- The lower half of a fixed side housing beside a grill's firebox; hides the cart's steelwork and clamps it to the cover above.
- Datum: the firebox's axis; heights below the deck.
- Firebox: 224 mm radius, up to about 200 °C near its bolts; air and rain must pass down beside it.
- Cover: meets this part 9 mm down. Its four screw bosses, 8.5 mm wide, end 22 mm down, 256 mm out, at 90 and 194 mm in front and behind. Screws 4.2 × 16, from below.
- Steel sheet: underside 6 mm down, to be pressed upwards. Two arms, 3 mm thick, leave outwards 154 mm in front and behind, reaching 38 mm down, and up to 56 mm down between 172 and 222 mm out.
- Two 38 mm legs rise from below, 175 mm in front and behind, leaning 37° outwards: up to 224 mm out near their tops, but 216 mm at 41 mm down.
- A 14 mm tube, 26 to 40 mm down, reaches 249 mm out between 73 mm in front and behind, then bends inwards, to 245 mm out at 90 mm.
- Room: 276 mm out, 214 mm to front and rear, 50 mm down; a control panel adjoins at the front, its end on a line from the datum to 191 mm out and 214 mm in front. The same part, turned half round, serves the firebox's other side.
- 200,000 a year.

Close to a hot bowl, the frame needs a stiff plastic that keeps its shape when warm: PA6-GF30, injection moulded. Walls are 3 mm with 1.5° of draft, and the front and rear lower edges are well rounded.

It is a tray 44 mm deep from the deck, trimmed to 234 mm radius. That leaves a 10 mm gap to the firebox, and the side facing it is open, so nothing dams the rain.

Wells 11 mm wide take the screw heads deep inside. Their 3 mm floors meet the cover's bosses, so each screw has about 13 mm in its boss. Four ribs, 2.4 mm thick, stand up from the floor to the steel sheet and press it against the cover. They begin 251 mm out, clear of the tube.

Openings about 44 mm wide let in the legs and the arms' deeper ends, and run out to the open side, so after the legs are welded the frame slides in sideways, 40 mm low, and is then lifted into place. Slots about 5 mm wide pass the arms. All of these form along the mould's pull.

The part in CadQuery (millimetres):

```python
"""Wing frame."""

import math
import cadquery as cq

table_y = 214
joint_x, joint_gap = 277, 1.5
table_h, table_edge, lip_h, wall, reveal, draft_angle = 44, 22, 9, 3, 0.8, 1.5
wing_r = 234
well_d = 11
well_z = -22
wing_screws = [(256, y) for y in (-194, -90, 90, 194)]
rib_t = 2
wing_ribs = (30, 130)
panel_x = 191
leg_d = 38.1
leg_y = 175
tie_d = 14
tie_x = 214
tie_bow = 28
tapping_hole = 4.6
rail_t = 3.04
rail_x = 271
SIDES = (1, -1)
arm_y = leg_y - leg_d / 2
bearing_y = arm_y - rail_t / 2


def posts(points, d, root, tip, taper=0.5):
    """Drafted bosses or core pins, d across at their tips."""
    root_r = d / 2 + (tip - root) * math.tan(math.radians(taper))
    return (
        cq.Workplane("XY", origin=(0, 0, root))
        .pushPoints(points)
        .circle(root_r)
        .extrude(tip - root, taper=taper)
    )


def blades(x0, x1, ys, t, root, tip, taper=0.5):
    """Drafted ribs or slots along x, t thick at their roots."""
    return (
        cq.Workplane("XY", origin=(0, 0, root))
        .pushPoints([((x0 + x1) / 2, y) for y in ys])
        .rect(x1 - x0, t)
        .extrude(tip - root, taper=taper)
    )


def table_part(inset):
    """The body of the frame, in to x = 100 and out to its outer edge, smaller by inset."""
    margin = inset + reveal
    return (
        blades(100, joint_x - joint_gap / 2 - margin, [0], 2 * (table_y - margin), -lip_h, inset - table_h, draft_angle)
        .edges("|X")
        .edges("<Z")
        .fillet(table_edge - inset)
    )


def wing_plan():
    """Trims a wing to the bowl and to the control panel."""
    bowl = cq.Workplane("XY").circle(wing_r).extrude(2 * table_h, both=True)
    return (
        cq.Workplane("XY", origin=(0, 0, -lip_h))
        .polyline([(reveal, 0), (2 * panel_x + reveal, -2 * table_y), (2 * panel_x + reveal, 2 * table_y)])
        .close()
        .extrude(table_h, both=True)
        .cut(bowl)
    )


def both(values):
    return sorted({s * v for v in values for s in SIDES})


bosses = posts(wing_screws, well_d + 5, -table_h, well_z, 1).intersect(table_part(wall / 2))
ribs = blades(tie_x + tie_bow + tie_d / 2 + 2, rail_x - 6, both(wing_ribs), rib_t + 0.4, -table_h + wall, -wall - rail_t)  # press the steel sheet to the cover
wells = posts(wing_screws, well_d, -table_h - 1, well_z - wall, 1)
bores = cq.Workplane("XY", origin=(0, 0, well_z)).pushPoints(wing_screws).circle(tapping_hole / 2).extrude(6, both=True)
arm_slots = blades(rail_x - 2, joint_x + 2, both([bearing_y]), rail_t + 2.2, -lip_h, -table_h + 4.5)
leg_slots = blades(100, 222, both([leg_y - 1.5]), leg_d + 7, -lip_h, -table_h - 1, 1)  # for the legs

result = (
    table_part(0)
    .cut(table_part(wall))
    .union(bosses)
    .union(ribs)
    .cut(wells)
    .cut(bores)
    .intersect(wing_plan())
    .cut(arm_slots)
    .cut(leg_slots)
)
```
